A level cross brace ties two landing legs together near the ground, and I need the end piece that connects brace to leg.

The leg is a 28 mm round tube leaning 6.5 degrees from upright, with its top toward the brace. A 6.6 mm hole goes right through it, square to the leg, where the two axes meet. The brace is a 25 mm tube with a 1.5 mm wall, and it stops 32 mm short of the leg's axis. In a hard landing the legs push or pull along the brace with up to 300 N. The joint must not let the brace swivel on the leg. It sits low, in mud, wet crop and wash water. Yearly need: 240.

A flat-ended plug would touch a round leg on a line and could rock. I turn the plug from 6061 and cut a 28 mm saddle across its end, tilted by the leg's 6.5 degrees. The saddle wraps the tube to within 8 mm of its axis, so the brace cannot swivel about its screw.

The body is 28 mm across and fills the gap out to the brace's end at 32 mm. From there a 21.8 mm spigot goes 25 mm into the brace, with 0.1 mm all round for adhesive. The bond covers about 1,700 mm², so 300 N loads it at under 0.2 MPa.

An M6 thread runs into the saddle square to the leg, not along the brace, because that is how the leg is drilled. An M6 × 40 screw from the leg's far side crosses 28 mm of tube and holds in 12 mm of thread. The spigot's end is chamfered for entry, and the plug is anodised.

The part in CadQuery (millimetres):

```python
"""Brace plug."""

import math
import cadquery as cq

PITCH = {3: 0.5, 4: 0.7, 5: 0.8, 6: 1.0, 8: 1.25, 10: 1.5, 12: 1.75}  # ISO metric coarse


def sin(degrees):
    return math.sin(math.radians(degrees))


def cos(degrees):
    return math.cos(math.radians(degrees))


BOND_GAP = 0.1
GEAR_D = 28
LEG_SPLAY = 6.5
BRACE_D = 25
BRACE_WALL = 1.5
PLUG_D, PLUG_COLLAR, PLUG_SPIGOT, PLUG_SADDLE = 28, 32, 25, 8  # collar and saddle count from the leg's axis


def round_bar(d, start, along, length):
    return cq.Workplane(cq.Plane(origin=start, normal=along)).circle(d / 2).extrude(length)


def tapped_hole(d, at, along, depth):
    """The cutter for a tapped hole; under the thread the tap drill runs three pitches on."""
    thread = round_bar(d, at, along, depth)
    return thread.union(round_bar(tap_drill(d), at, along, depth + 3 * PITCH[d]))


def tap_drill(d):
    return round(d - PITCH[d] + 0.001, 1)


PLUG_SCREW = cq.Vector(-sin(LEG_SPLAY), 0, cos(LEG_SPLAY))  # square to the leg; the plug's z runs along the brace, from the leg's axis
PLUG_LEG = cq.Vector(cos(LEG_SPLAY), 0, sin(LEG_SPLAY))


def plug_profile():
    spigot, end = (BRACE_D - 2 * BRACE_WALL - 2 * BOND_GAP) / 2, PLUG_COLLAR + PLUG_SPIGOT
    return [(PLUG_D / 2, PLUG_SADDLE), (PLUG_D / 2, PLUG_COLLAR), (spigot, PLUG_COLLAR), (spigot, end - 1), (spigot - 1, end)]


profile = plug_profile()
plug = (
    cq.Workplane("XZ")
    .polyline([(0, profile[0][1]), *profile, (0, profile[-1][1])])
    .close()
    .revolve(360, (0, 0), (0, 1))
    .cut(round_bar(GEAR_D, PLUG_LEG * -PLUG_D, PLUG_LEG, 2 * PLUG_D))
    .cut(tapped_hole(6, PLUG_SCREW * (GEAR_D / 2 - 1), PLUG_SCREW, 16))
)

result = plug
```
